- Passes the lift of a drone's wing from its spar to the body, inside the wing's middle.
- Datum: x = 0 at mid-span, y aft from the leading edge, z up from the underside, in mm.
- Spar: a 14 mm tube along x at y = 63, z = 13.
- Wing: a hollow shell, chord 225, flat below and 26.3 high, with a 0.2 mm skin. The box fits between the lower skin, which has 15 mm holes at the bolts, and a 2 mm foam liner under the upper skin.
- Body: a flat deck at z = 0, with M5 bolts at (±40, 45) and (±40, 158), tightened from above.
- Two 6.35 mm antenna jacks at (±56, 84) and an M3 thread for a cover at (0, 80), all with pads at z = 26.6.
- A connector 40 x 10 faces down, its mouth at (0, 120, 6). An airspeed sensor, 18 x 22 x 8, also needs a wall.
- Leads and hoses cross along x behind the spar.
- Lift is 126 N at 4 g, for an aircraft of 3.2 kg; it acts at y = 56, so the front bolts take 57 N each.
- One per aircraft, 120 a year.

Lift arrives in a round tube and must leave through four bolts, with several fittings in between. One PA12 print combines them, where separate ribs and blocks would need a jig.

A sleeve with a 14.2 mm bore grips the spar over 128 mm, giving the glue a large area. Two 2.4 mm webs at x = ±40 run from the sleeve past the bolts, so the load takes a straight path. The outer walls are 1.2 mm.

Each bolt stands in a 14 mm column whose foot rests directly on the deck. Tightening therefore squeezes the column and not the wing's skin. The heads sit low, at z = 8, in 11 mm wells.

Pads for antennas and cover are tied to the sleeve by 2 mm webs. A cross wall at y = 80 carries the sensor, and a collar holds the connector. Two rows of slots let leads and hoses through.

The model, in build123d:

```python
"""Centre box. Leads the spar's load into the four wing bolts, and carries antennas, fairing, airspeed sensor and socket."""

import math
from build123d import *

PLAY = 0.2
BOND = 0.15
CHORD = 225
UPPER = [(CHORD, 0.5, 0), (116.5, 26.3, 400), (45, 26.3, 180), (10.5, 19, 38), (0, 9.6, 4), (0, 7.3, 0)]
LOWER = [UPPER[-1], (0, 4.6, 3), (7.5, 1.7, 25), (36, 0, 400), (CHORD, 0, 0)]
BACK_SLOPE = (UPPER[1][1] - UPPER[0][1]) / (CHORD - UPPER[1][0])
SKIN = 0.2
CORE_INSET = 0.25
LINER = 2
LINER_END = 208
CORE_END = 216
RIB_INSET = CORE_INSET + LINER + 0.05
SPAR_AT = (63, 13)
SPAR_D = 14
BOX, BOX_Y, BOX_WALL, POCKET_R = (128, 138), 101, 1.2, 5  # centre box
BOLTS, BOLT_SEAT, BOLT_WELL = [(x, y) for y in (45, 158) for x in (40, -40)], 8, 11
ANTENNAS = [(56, 84), (-56, 84)]
SMA = 6.35
THUMB_Y = 80
PAD_D = 10
PAD_Z = 26.6
WING_PLUG_AT = (0, 120, 6)
WING_PLUG = (40, 10)
HOSE_Y = 102
M5_CLEAR = 5.5
INSERT_D = 4
UP = (Align.CENTER, Align.CENTER, Align.MIN)
DOWN = (Align.CENTER, Align.CENTER, Align.MAX)


def tan(degrees):
    return math.tan(math.radians(degrees))


def rod(d, start, end):
    """A cylinder from one point to another."""
    way = Vector(end) - Vector(start)
    return Solid.make_cylinder(d / 2, way.length, Plane(start, z_dir=way))


def contour(corners, inset=0.0):
    """Straights and arcs along rounded corners, moved inward by inset."""
    points = [Vector(u, v) for u, v, _ in corners]
    ways = [(b - a).normalized() for a, b in zip(points, points[1:])]
    inward = [Vector(-way.Y, way.X) * inset for way in ways]
    edges, last = [], points[0] + inward[0]
    for k in range(1, len(points) - 1):
        leg = corners[k][2] * tan(ways[k - 1].get_angle(ways[k]) / 2)
        start, end = points[k] - ways[k - 1] * leg + inward[k - 1], points[k] + ways[k] * leg + inward[k]
        edges += [Edge.make_line(last, start), Edge.make_tangent_arc(start, ways[k - 1], end)]
        last = end
    return [*edges, Edge.make_line(last, points[-1] + inward[-1])]


def wing_section(inset=0.0, end=CHORD):
    """The wing's section, made smaller by inset and cut off square at end."""
    top = end + inset * math.sin(math.atan(BACK_SLOPE))
    edges = contour([(top, UPPER[0][1] + BACK_SLOPE * (CHORD - top), 0), *UPPER[1:-1], *LOWER[1:-1], (end, 0, 0)], inset)
    return Face(Wire([*edges, Edge.make_line(edges[-1] @ 1, edges[0] @ 0)]))


def cut_short(corners, start, end):
    """The part of a contour between two places along the chord, each on a straight."""
    def at(y):
        a, b = next((a, b) for a, b in zip(corners, corners[1:]) if min(a[0], b[0]) < y < max(a[0], b[0]))
        return y, a[1] + (b[1] - a[1]) * (y - a[0]) / (b[0] - a[0]), 0

    return [at(start), *[corner for corner in corners if min(start, end) < corner[0] < max(start, end)], at(end)]


UPPER_LINER = cut_short(UPPER, LINER_END, 1.4)


def skin(corners, start, end, inset=0.0, thick=SKIN):
    outer, inner = contour(corners, inset), contour(corners, inset + thick)
    with BuildPart() as sheet:
        with BuildSketch(Plane.YZ.offset(start)):
            add(Face(Wire([*outer, *inner, Edge.make_line(outer[0] @ 0, inner[0] @ 0), Edge.make_line(outer[-1] @ 1, inner[-1] @ 1)])))
        extrude(amount=end - start)
    return sheet.part


pads = [*ANTENNAS, (0, THUMB_Y)]
with BuildPart() as box:
    with BuildSketch():
        with Locations((0, BOX_Y)):
            RectangleRounded(*BOX, POCKET_R)
            RectangleRounded(BOX[0] - 2 * BOX_WALL, BOX[1] - 2 * BOX_WALL, POCKET_R - BOX_WALL, mode=Mode.SUBTRACT)
            with GridLocations(2 * BOLTS[0][0], 1, 2, 1):
                Rectangle(2.4, BOX[1] - BOX_WALL)
        with Locations((0, THUMB_Y)):
            Rectangle(BOX[0] - BOX_WALL, BOX_WALL)
        with Locations(*BOLTS):
            Circle(BOLT_WELL / 2 + 1.5)
        for x, y in pads:
            with Locations((x, y)):
                Rectangle(2, y - SPAR_AT[0], align=(Align.CENTER, Align.MAX))
    extrude(amount=30)
    add(rod(SPAR_D + 2.6, (-BOX[0] / 2, *SPAR_AT), (BOX[0] / 2, *SPAR_AT)))
    extrude(Plane.YZ * wing_section(CORE_INSET, CORE_END), BOX[0], both=True, mode=Mode.INTERSECT)
    add(skin(UPPER_LINER, -BOX[0], BOX[0], 0, RIB_INSET), mode=Mode.SUBTRACT)
    with Locations(*BOLTS):  # feet that stand on the deck
        Cylinder(BOLT_WELL / 2 + 1.5, BOLT_SEAT, align=UP)
    with Locations(*[(x, y, PAD_Z) for x, y in pads]):
        Cylinder(PAD_D / 2, 9, align=DOWN)
    with Locations(*[(x, y, 30) for x, y in BOLTS]):
        CounterBoreHole(M5_CLEAR / 2, BOLT_WELL / 2, 30 - BOLT_SEAT)
    with Locations(*ANTENNAS):
        Hole((SMA + BOND) / 2)
    with Locations((0, THUMB_Y, PAD_Z)):
        Hole(INSERT_D / 2, 7)
    with BuildSketch(Plane.YZ):
        with Locations(SPAR_AT):
            Circle((SPAR_D + PLAY) / 2)
        with Locations((HOSE_Y, 11)):  # leads and hoses
            SlotOverall(24, 12)
        with Locations((137, 9)):
            SlotOverall(22, 9)
    extrude(amount=BOX[0], both=True, mode=Mode.SUBTRACT)
    with BuildSketch(Plane(WING_PLUG_AT)):  # collar of the socket
        Rectangle(WING_PLUG[0] + 4, WING_PLUG[1] + 4)
        Rectangle(2 * BOLTS[0][0], 4)
        Rectangle(WING_PLUG[0] + PLAY, WING_PLUG[1] + PLAY, mode=Mode.SUBTRACT)
    extrude(amount=5)

result = box.part
```
